On each side of an instrument's chamber, a swinging arm limits how far the door folds down. The part wanted here carries the arm's pivot and its stop. The datum is the pivot's axis, at the surface of the chamber's side wall.
- Wall: holes for M4 screws from outside, 23 mm in front of the axis and 4 mm above it, and 14 mm behind the axis, level with it. Wall and post are 2.5 mm thick together.
- The arm turns on a bush whose end sits 12 mm off the wall, held by an M4 screw. The arm is 4 mm thick and has 0.3 mm of play.
- Stop: a 6 mm pin, 26.0 mm in front of the axis and 4.3 mm below it. It takes up to 232 N from the arm.
- With the door shut, screw heads on it come to 34.3 mm in front of the axis.
- Ethanol wiping and UV.
- Each machine has a left and a right one: 600 a year.

Pivot, stop and wall screws sit close together, so one solid block holds them all and fixes the pin's place relative to the pivot. That place decides the angle at which the door stops.

The block is 53 x 25 mm with 6 mm corner radii, milled from 6061-T6. Its 12 mm thickness puts the bush where the arm needs it. The front end is 33 mm from the pivot, 1.3 mm short of the screw heads on the shut door.

The pin is pressed through the full 12 mm. The arm pushes on it 2.3 mm outside the face, or 8.3 mm from the middle of its seat. The highest pressure, at the mouth of the hole, is 232 / (6 x 12) x (1 + 6 x 8.3 / 12) = 17 MPa, which the alloy bears easily.

The pivot and wall holes are M4 threads. Every hole goes right through, so the same block works on the left and on the right, and all of them are made from one side.

The model, in FreeCAD:

```python
"""Stay block.

The pivot's axis runs along x at y = 50, z = 75, not through the origin.
The front is toward -y and up is +z. The block fills x = 0 to 12, and either face can lie on the wall.
"""

import math
import FreeCAD as App
import Part
from FreeCAD import Vector

RIGHT = Vector(1, 0, 0)
THIN = 1
PIN_D = 6
BASE_Z = 10
BASE_T = 10
FLOOR = BASE_Z + BASE_T
DOOR_T = 9
DOOR_SWING = 87
HINGE_R = 5.5
HINGE = Vector(0, DOOR_T + HINGE_R, FLOOR + THIN + HINGE_R)
STAY_ARM = 80
STAY_ARM_W = 16
STAY_LINK = 60
STAY_BLOCK_T = 12
STAY_EYE, STAY_HUB = Vector(0, 25, 91.5), Vector(0, 50, 75)
STAY_BLOCK_SCREWS = [(27, 79), (64, 75)]


def turn(v, angle):
    """The vector v turned about the x axis."""
    return App.Rotation(RIGHT, angle).multVec(v)


def fold(eye):
    """Where a stay's elbow stands when its eye on the door is at eye."""
    span = eye - STAY_HUB
    angle = math.acos((STAY_ARM ** 2 + span.Length ** 2 - STAY_LINK ** 2) / (2 * STAY_ARM * span.Length))
    return STAY_HUB + turn(span.normalize(), -math.degrees(angle)) * STAY_ARM


STAY_OPEN = (fold(HINGE + turn(STAY_EYE - HINGE, DOOR_SWING)) - STAY_HUB).normalize()
STAY_STOP = STAY_HUB + STAY_OPEN * 24 + turn(STAY_OPEN, 90) * ((STAY_ARM_W + PIN_D) / 2)


def holes(shape, points, way, d, depth):
    return shape.cut([Part.makeCylinder(d / 2, depth, p, way) for p in points])


def at_x(x, spots):
    return [Vector(x, y, z) for y, z in spots]


hub = Part.makeBox(STAY_BLOCK_T, 33 + 20, 15 + 10, STAY_HUB - Vector(0, 33, 15))
hub = hub.makeFillet(6, [e for e in hub.Edges if e.BoundBox.XLength > STAY_BLOCK_T / 2])
hub = holes(hub, [STAY_HUB, *at_x(0, STAY_BLOCK_SCREWS)], RIGHT, 4, STAY_BLOCK_T)
hub = holes(hub, [STAY_STOP], RIGHT, PIN_D, STAY_BLOCK_T)

result = hub
Part.show(result)
```
